Light for a microscope's specimen is focused by two lenses and trimmed by an iris. This part holds them on one axis.

Datum: z = 0 at the underside of a carrier ring with a 42 mm hole, against which the part is pushed up.

- Mount above the ring: bore 36.05 mm, z 1.2 to 10.5; an M3 clamp screw presses at z = 4.
- Lenses: 32 mm with its upper rim at z = 21.5; 14 mm with its flat top at z = 38.4.
- Room when raised: 39 mm across up to z = 29; then a cone from 25 mm to 17.5 at z = 35.6; 17.5 up to the slide at z = 39.
- Iris: 37 mm across, 6 high; its lever, 3 mm wide and 1 thick, lies 3 mm above the iris's underside and swings 70°, from 2° to 72° left of the front.
- A filter holder, 2.8 mm thick, swings below on an M2 screw. The lamp leaves room to z = -12.
- No stray reflections. Immersion oil may run down.
- 20,000 a year.

Both lens seats must share an axis with the mounting barrel, so the body is turned from 6061 and bored from below.

The barrel is 36 mm, a slip fit in the mount, with a wall of 2 mm. Under it a 45 mm shoulder bears on the ring outside its 42 mm hole, which sets height and squareness. Above z = 27.5 the body tapers from 26 to 16.5 mm inside the room allowed and ends at z = 38.8, 0.2 mm under the slide, so oil can bridge the gap.

Each lens goes in from below against a step, in a bore 0.1 mm wider for cement. The top lip leaves 12 mm open.

The shoulder's wall is 4 mm thick. It takes the iris in a 37.1 mm bore, an M2 screw that holds it, and the filter's M2 thread. A milled slot, 8 mm wide and round-ended, clears the lever over its whole swing. Black anodising cuts reflections.

The part in build123d (millimetres):

```python
"""Condenser body. The carrier ring's underside, z = 0 in the brief, is at z = 104 here; the front is -Y."""

from collections import namedtuple
from math import cos, radians, sin
from build123d import *

Z = Vector(0, 0, 1)
CUT = Mode.SUBTRACT
Drill = namedtuple("Drill", "at way d depth kind sink", defaults=("", 0))  # kind: "tap" or "ream"
Turned = namedtuple("Turned", "start outer inner threads knurls", defaults=((), (), ()))  # threads and hidden knurls are cut, but drawn smooth
PITCH = {2: 0.4, 2.5: 0.45, 3: 0.5, 4: 0.7, 5: 0.8, 20: 0.75, 25: 0.75}
CARRIER_RING = 104
IRIS_Z, IRIS_D, LEVER_AT, LEVER_SWING, LEVER_Z = 95.5, 37, -112, (-50, 20), 99
LEVER_SLOT = (20.5, LEVER_AT + LEVER_SWING[0] + 4, LEVER_AT + LEVER_SWING[1] - 4, 8)  # radius, from, to, width
CONDENSER = Turned(IRIS_Z, [(44, 45, 96), (45, CARRIER_RING), (36, 131.5), (26, 16.5, 139.4), (16.5, 142.3), (16.5, 15.5, 142.8)],
                   [(IRIS_D + 0.1, 102), (32.1, 125.7), (31, 126), (31, 14.1, 139.3), (14.1, 142.4), (12, 142.8)])
FILTER_PIVOT = (20.6, 0)


def polar(r, angle, z=0):
    return Vector(r * cos(radians(angle)), r * sin(radians(angle)), z)


def radial(r, angle, z, *sizes):
    return Drill(polar(r, angle, z), polar(-1, angle), *sizes)


def on(hole, sunk=0):
    """The place of a screw in a hole."""
    return Plane(Vector(hole.at) + hole.way * sunk, z_dir=-hole.way).location


IRIS_TAP = radial(22.5, -76, 100.9, 2, 5, "tap")
FILTER_TAP = Drill((*FILTER_PIVOT, IRIS_Z), Z, 2, 5.5, "tap")


def outline(points):
    """A face within corners (u, v) or rounded corners (u, v, radius)."""
    with BuildSketch() as sketch:
        turning = sum(a[0] * b[1] - a[1] * b[0] for a, b in zip(points, points[1:] + points[:1]))
        Polygon(*[p[:2] for p in (points if turning > 0 else points[::-1])], align=None)
        for u, v, r in (p for p in points if len(p) == 3 and p[2]):
            fillet(sketch.vertices().sort_by_distance((u, v, 0))[0], r)
    return sketch.face()


def revolved(points):
    with BuildPart() as part:
        with BuildSketch(Plane.XZ):
            add(outline(points))
        revolve(axis=Axis.Z)
    return part.part


def contour(start, steps):
    """Steps of a turned piece as points (radius, z)."""
    points = []
    for *d, z in steps:
        points += [(d[0] / 2, start), (d[-1] / 2, z)]
        start = z
    return list(dict.fromkeys(points))


def drill(holes):
    cuts = []
    for h in holes:
        pitch = PITCH[h.d] if h.kind == "tap" else 0
        r, deep = (h.d - pitch) / 2, h.depth + 2 * pitch
        mouth = [(h.sink / 2, 1), (h.sink / 2, 0), (r, r - h.sink / 2)] if h.sink else [(h.d / 2, h.d / 5)]
        points = [(0, mouth[0][1]), *mouth, (h.d / 2, -h.depth), (r, -h.depth), (r, -deep), (0, -deep - 0.6 * r)]
        cuts.append(revolved(list(dict.fromkeys(points))).moved(on(h)))
    if cuts:
        add(cuts, mode=CUT)


def make_turned(sizes, holes=()):
    outer = contour(sizes.start, sizes.outer)
    with BuildPart() as part:
        add(revolved(outer + contour(sizes.start, sizes.inner or [(0, outer[-1][1])])[::-1]))
        drill(holes)
    return part.part


with BuildPart() as part:
    add(make_turned(CONDENSER, [IRIS_TAP, FILTER_TAP]))
    with BuildSketch(Plane.XY.offset(IRIS_Z)):  # the iris lever's slot
        SlotArc(Edge.make_circle(LEVER_SLOT[0], Plane.XY, *LEVER_SLOT[1:3]), LEVER_SLOT[3])
    extrude(amount=LEVER_Z + 1.5 - IRIS_Z, mode=CUT)

result = part.part
```
